- Sits inside a robot's dome under a front hatch; it seats the hatch, hinges it and carries a keypad.
- Datum: the middle of the opening's upper edge on the outer surface. The opening faces forward and 40 degrees up.
- Dome: 3 mm ABS, curved. Opening: 144 wide at the top, 176 at the foot, 111 long.
- Hatch: 3 mm thick, with two arms 14 wide, 23 each side of the middle. Its 3 × 60 pin lies 32 up the slope from the edge and 12 under the plane that touches the dome at the datum. It opens 77 degrees.
- Ball plunger, 6 × 7 mm: acts sideways on an arm, 18 from the pin.
- Keypad: self-adhesive, 96 × 40, centred 50 down the slope and 45 under the same plane, with a tail at its middle.
- A level lid inside the robot lies 91 below the datum.
- Key presses reach 30 N.
- 100 a year.

Seat, hinge and keypad floor must line up with one curved opening, so they are one part. PA12 powder printing suits it: the rim follows the dome's inside, and 100 a year don't justify a mould with slides.

The rim is 4.9 mm thick and bonded under the dome. It reaches 4 mm into the opening, as the ledge that the hatch closes on. Above the edge a knuckle 31.4 mm wide holds the pin between the two arms, with a 14.6 mm gate for each. The plunger is glued into a bore in the knuckle.

The keypad lies on a 3 mm floor between two side walls. Its lowest corner is 88 mm below the datum, just above the lid. A 30 N press at the middle of the 153 mm span, beside the 8 mm slot for the tail, gives about 18 MPa.

The part in FreeCAD (millimetres):

```python
"""Hatch frame, in the robot's axes: x to the rear, y to the robot's right, z up from the floor. The brief's datum is HATCH's origin, (-155, 0, 611)."""

import math
import FreeCAD as App
import Part
from FreeCAD import Vector

WALL = 3  # of the dome, the hatch and the keypad's floor
GLUE = 0.1  # bond line
SEAM_Z = 318  # between the lower covers and the dome
SKIN = [(-40, -275, 339, 221, 3.6, 3.9), (200, -272, 336, 218, 3.6, 3.9), (260, -269, 334, 214, 3.6, 3.9), (SEAM_Z, -262, 331, 208, 3.6, 3.8),
        (400, -245, 324, 197, 3.4, 3.7), (480, -223, 311, 182, 3.2, 3.5), (550, -196, 297, 162, 2.9, 3.1), (610, -156, 279, 138, 2.7, 2.7),
        (645, -119, 264, 116, 2.6, 2.5), (662, -94, 249, 95, 2.5, 2.3), (672, -72, 215, 72, 2.4, 2.2), (680, -42, 152, 44, 2.2, 2.1), (684, 0, 70, 15, 2, 2)]
DOME_LEVELS = (290, 684)
TILT_C, TILT_S = math.cos(math.radians(40)), math.sin(math.radians(40))
HATCH_X, HATCH_Y, HATCH_Z = Vector(0, -1, 0), Vector(TILT_S, 0, TILT_C), Vector(-TILT_C, 0, TILT_S)
HATCH = App.Placement(Vector(-155, 0, 611), App.Rotation(HATCH_X, HATCH_Y, HATCH_Z, "ZXY"))
HATCH_TOP, HATCH_FOOT, HATCH_L, HATCH_BOW = 72, 88, 111, 10
CORNER = 4
HINGE_AT, HINGE_PIN, HINGE_ARM_U, HINGE_ARM_W = (32, -12), (3, 60), 23, 14
FRAME_T = 5
NECK_TO = 249
DETENT = (6, 7)
DETENT_R = 18
KEYPAD_S, KEYPAD_N = (-75, -25), -45
KEYPAD_PLACE = HATCH * App.Placement(Vector(0, sum(KEYPAD_S) / 2, KEYPAD_N), App.Rotation())


def polar(r, degrees):
    return r * math.cos(math.radians(degrees)), r * math.sin(math.radians(degrees))


def outline(points, radii=0):
    """A flat polygon with rounded corners: one radius for all, or one for each."""
    radii = radii if isinstance(radii, list) else [radii] * len(points)
    points = [Vector(x, y, 0) for x, y in points]
    corners = []
    for i, (p, radius) in enumerate(zip(points, radii)):
        a = (points[i - 1] - p).normalize()
        b = (points[(i + 1) % len(points)] - p).normalize()
        half = a.getAngle(b) / 2
        reach = radius / math.tan(half)
        middle = p + (a + b).normalize() * (radius / math.sin(half) - radius)
        corners.append((p + a * reach, middle, p + b * reach))
    edges = []
    for i, (start, middle, end) in enumerate(corners):
        if radii[i]:
            edges.append(Part.Arc(start, middle, end).toShape())
        edges.append(Part.LineSegment(end, corners[(i + 1) % len(corners)][0]).toShape())
    return Part.Face(Part.Wire(edges))


def rod(d, start, end):
    """A cylinder from one point to another."""
    way = end - start
    return Part.makeCylinder(d / 2, way.Length, start, way)


def prism(face, plane, start, end):
    """A flat face laid on a plane and drawn out along its normal."""
    solid = face.translated(Vector(0, 0, start)).extrude(Vector(0, 0, end - start))
    return solid.transformed(plane.toMatrix())


def skin_rows(levels, count):
    """Rows of the skin at even steps between two levels, on curves that never overshoot the given rows."""
    steps = [math.hypot(b[0] - a[0], sum(abs(b[i] - a[i]) for i in (1, 2, 3)) / 3) for a, b in zip(SKIN, SKIN[1:])]
    rates = [[(v - u) / h for u, v in zip(a, b)] for a, b, h in zip(SKIN, SKIN[1:], steps)]
    slopes = [rates[0], *([2 * p * q / (p + q) if p * q > 0 else 0 for p, q in zip(a, b)] for a, b in zip(rates, rates[1:])), rates[-1]]
    first, last = (sum(h * min(max((z - a[0]) / (b[0] - a[0]), 0), 1) for a, b, h in zip(SKIN, SKIN[1:], steps)) for z in levels)
    rows = []
    for i in range(count):
        s, k = first + i * (last - first) / (count - 1), 0
        while k < len(steps) - 1 and s > steps[k]:
            s, k = s - steps[k], k + 1
        t, h = s / steps[k], steps[k]
        rows.append([(1 + 2 * t) * (1 - t) ** 2 * a + t * (1 - t) ** 2 * h * p + t * t * (3 - 2 * t) * b + t * t * (t - 1) * h * q
                     for a, b, p, q in zip(SKIN[k], SKIN[k + 1], slopes[k], slopes[k + 1])])
    return rows


def skin_ring(z, nose, tail, half, ahead, behind, count=28):
    points = []
    for i in range(count):
        c, s = polar(1, 360 * i / count)
        n = behind if c > 0 else ahead
        r = (abs(c) ** n + abs(s) ** n) ** (-1 / n)
        points.append(Vector((nose + tail) / 2 + r * c * (tail - nose) / 2, r * s * half, z))
    return points


def skin(depth):
    """What lies a given depth under the dome's surface."""
    rings = [skin_ring(*row) for row in skin_rows(DOME_LEVELS, 22)]
    sections = []
    for k, ring in enumerate(rings):
        above, below = rings[min(k + 1, len(rings) - 1)], rings[max(k - 1, 0)]
        points = [p - (ring[(i + 1) % len(ring)] - ring[i - 1]).cross(above[i] - below[i]).normalize() * depth for i, p in enumerate(ring)]
        if k in (0, len(rings) - 1):
            level = sum(p.z for p in points) / len(points)
            points = [Vector(p.x, p.y, level) for p in points]
        curve = Part.BSplineCurve()
        curve.interpolate(Points=points, PeriodicFlag=True, Parameters=[float(i) for i in range(len(points) + 1)])
        sections.append(Part.Wire([curve.toShape()]))
    return Part.makeLoft(sections, True, False, False, 8)


# The hatch's opening: two bowed ends, straight sides and rounded corners
TOP_R = (HATCH_TOP ** 2 + HATCH_BOW ** 2) / (2 * HATCH_BOW)
FOOT_R = (HATCH_FOOT ** 2 + (HATCH_BOW / 2) ** 2) / HATCH_BOW
TOP_CENTRE, FOOT_CENTRE = Vector(0, TOP_R, 0), Vector(0, FOOT_R - HATCH_L, 0)
SIDE_FROM = Vector(HATCH_TOP, HATCH_BOW, 0)
SIDE_WAY = (Vector(HATCH_FOOT, HATCH_BOW / 2 - HATCH_L, 0) - SIDE_FROM).normalize()
SIDE_OUT = Vector(-SIDE_WAY.y, SIDE_WAY.x, 0)


def corner_centre(centre, reach):
    """The centre of a corner's rounding, at a given reach from the centre of the bowed end."""
    start = SIDE_FROM - SIDE_OUT * CORNER
    near = start + SIDE_WAY * (centre - start).dot(SIDE_WAY)
    return near + SIDE_WAY * math.sqrt(reach ** 2 - (centre - near).Length ** 2)


TOP_CORNER = corner_centre(TOP_CENTRE, TOP_R + CORNER)
FOOT_CORNER = corner_centre(FOOT_CENTRE, FOOT_R - CORNER)


def hatch_opening(inset):
    """The hatch's opening, drawn in all round by an inset."""
    radius = CORNER - inset
    up = (TOP_CENTRE - TOP_CORNER).normalize()
    down = (FOOT_CORNER - FOOT_CENTRE).normalize()
    right = [TOP_CORNER + up * radius, TOP_CORNER + (up + SIDE_OUT).normalize() * radius, TOP_CORNER + SIDE_OUT * radius,
             FOOT_CORNER + SIDE_OUT * radius, FOOT_CORNER + (down + SIDE_OUT).normalize() * radius, FOOT_CORNER + down * radius]
    left = [Vector(-p.x, p.y, 0) for p in right]
    curves = [Part.Arc(right[0], Vector(0, -inset, 0), left[0])]
    if radius:
        curves.append(Part.Arc(left[0], left[1], left[2]))
    curves.append(Part.LineSegment(left[2], left[3]))
    if radius:
        curves.append(Part.Arc(left[3], left[4], left[5]))
    curves.append(Part.Arc(left[5], Vector(0, inset - HATCH_L, 0), right[5]))
    if radius:
        curves.append(Part.Arc(right[5], right[4], right[3]))
    curves.append(Part.LineSegment(right[3], right[2]))
    if radius:
        curves.append(Part.Arc(right[2], right[1], right[0]))
    return Part.Face(Part.Wire([curve.toShape() for curve in curves]))


KNUCKLE = HINGE_ARM_U - HINGE_ARM_W / 2 - 0.3  # half its width
DETENT_AT = tuple(a + b for a, b in zip(HINGE_AT, polar(DETENT_R, NECK_TO)))
DETENT_NOSE = KNUCKLE - 0.2


def with_knuckle(rim, under_skin):
    """A door's frame with the hinge's knuckle, the ball plunger's seat and a gate for each arm."""
    # The plane across the hinge, with x toward the hinged edge and y outward
    hinge = App.Placement(HATCH.Base, App.Rotation(HATCH_Y, HATCH_Z, HATCH_X, "ZXY"))
    (s, n), (u, v) = HINGE_AT, DETENT_AT
    knuckle = outline([(u - 5.5, v - 5.5), (s + 4.5, v - 5.5), (s + 4.5, n + 12), (u - 5.5, n + 12)], [5, 8, 0, 0])
    frame = rim.fuse(prism(knuckle, hinge, -KNUCKLE, KNUCKLE).common(under_skin)).removeSplitter()
    frame = frame.cut(rod(DETENT[0] + GLUE, *(hinge.multVec(Vector(u, v, w)) for w in (DETENT_NOSE - DETENT[1], KNUCKLE))))
    gate = outline([(-12, -30), (s + 6, -30), (s + 6, 10), (-12, 10)])
    for a in (KNUCKLE, -KNUCKLE - HINGE_ARM_W - 0.6):
        frame = frame.cut(prism(gate, hinge, a, a + HINGE_ARM_W + 0.6))
    return frame.cut(rod(HINGE_PIN[0] + 0.1, hinge.multVec(Vector(s, n, -100)), hinge.multVec(Vector(s, n, 100))))


def door_frame(foot, floor, well):
    """Bonded under a door's opening: the door's seat and a floor."""
    width = FOOT_CORNER.x + CORNER + 12
    under_skin = skin(WALL + 1)
    rim = outline([(-width, foot), (width, foot), (width - 8, 22), (38, 48), (-38, 48), (8 - width, 22)], 5)
    stretch = prism(outline([(-100, well[0]), (100, well[0]), (100, well[1]), (-100, well[1])]), HATCH, floor - WALL, 20)
    frame = skin(WALL + GLUE).common(prism(rim, HATCH, -70, 20)).cut(skin(WALL + FRAME_T))
    frame = frame.fuse(prism(hatch_opening(1), HATCH, -70, 20).common(stretch).common(under_skin)).removeSplitter()
    frame = frame.cut(prism(hatch_opening(4), HATCH, floor, 20))
    return with_knuckle(frame, under_skin)


frame = door_frame(KEYPAD_S[0] - 10, KEYPAD_N, KEYPAD_S)
frame = frame.cut(prism(outline([(4, 4), (-4, 4), (-4, -4), (4, -4)], 2), KEYPAD_PLACE, -WALL - 1, 1))  # for the keypad's tail

result = frame.removeSplitter()
Part.show(result)
```
